- Seat for a laser scanner on a robot's deck; it keeps the scanner level and guards the lower case at both sides.
- Datum: scanner axis on the deck's top, z = 0; x towards the tail.
- Scanner: 50 mm square, 160 g, two M3 threads at y ±18, 9 mm deep, screwed from below with M3 x 12 through the 2 mm deck and 0.5 mm washers.
- The beam leaves about 65 mm above the deck and must stay free.
- A cable gland stands at x 41, y 12, with 23 mm across its corners. The deck bends down from x -37.
- The scanner's lead leaves towards the tail.
- Outdoors; 60 a year.

Level matters more than strength here: one degree of tilt moves the beam 175 mm at 10 m. A flat base with two upturned lips is a shallow channel, stiff fore and aft, where the thin deck would otherwise flex under the scanner alone.

I cut it from 2 mm 5052-H32 and fold it twice. The base is 56 mm long. That carries the whole 50 mm case, ends before the deck's bend and leaves about 1.5 mm to the gland's corners. It is 86 mm wide, so the lips stand 16 mm clear of the case and meet a knock first. At 15 mm high they stay far below the beam, and the open end leaves the lead its way.

Deck, base and washer take 4.5 mm of each screw, which leaves 7.5 mm in the scanner's 9 mm threads. The cradle is tumbled and powder coated.

The part in FreeCAD (millimetres):

```python
"""Lidar cradle."""

import FreeCAD as App
import Part
from FreeCAD import Vector

T_BODY = 2
CLEAR = {3: 3.4, 4: 4.5, 5: 5.5, 6: 6.6, 8: 9, 10: 11}  # clearance holes
LIDAR_SCREW_Y = 18
CRADLE = (56, 86, 15)


def round_bottom(box, radius):
    """Round the two bottom edges of a box that run along x."""
    z = box.BoundBox.ZMin
    edges = [e for e in box.Edges
             if abs(e.CenterOfMass.z - z) < 1e-4 and abs(e.CenterOfMass.x) < 1e-4]
    return box.makeFillet(radius, edges)


length, width, height = CRADLE
inside = T_BODY  # inner bend radius
corner = 3

# floor and both flanges, with the bends between them
outer = Part.makeBox(length, width, height, Vector(-length / 2, -width / 2, 0))
inner = Part.makeBox(length + 2, width - 2 * T_BODY, height,
                     Vector(-length / 2 - 1, -width / 2 + T_BODY, T_BODY))
cradle = round_bottom(outer, inside + T_BODY).cut(round_bottom(inner, inside))

# upper corners of the flanges
corners = [e for e in cradle.Edges
           if abs(e.CenterOfMass.z - height) < 1e-4
           and abs(abs(e.CenterOfMass.x) - length / 2) < 1e-4]
cradle = cradle.makeFillet(corner, corners)

# lidar screws
holes = [Part.makeCylinder(CLEAR[3] / 2, T_BODY + 2, Vector(0, s * LIDAR_SCREW_Y, -1))
         for s in (-1, 1)]
cradle = cradle.cut(holes)

result = cradle
Part.show(result)
```
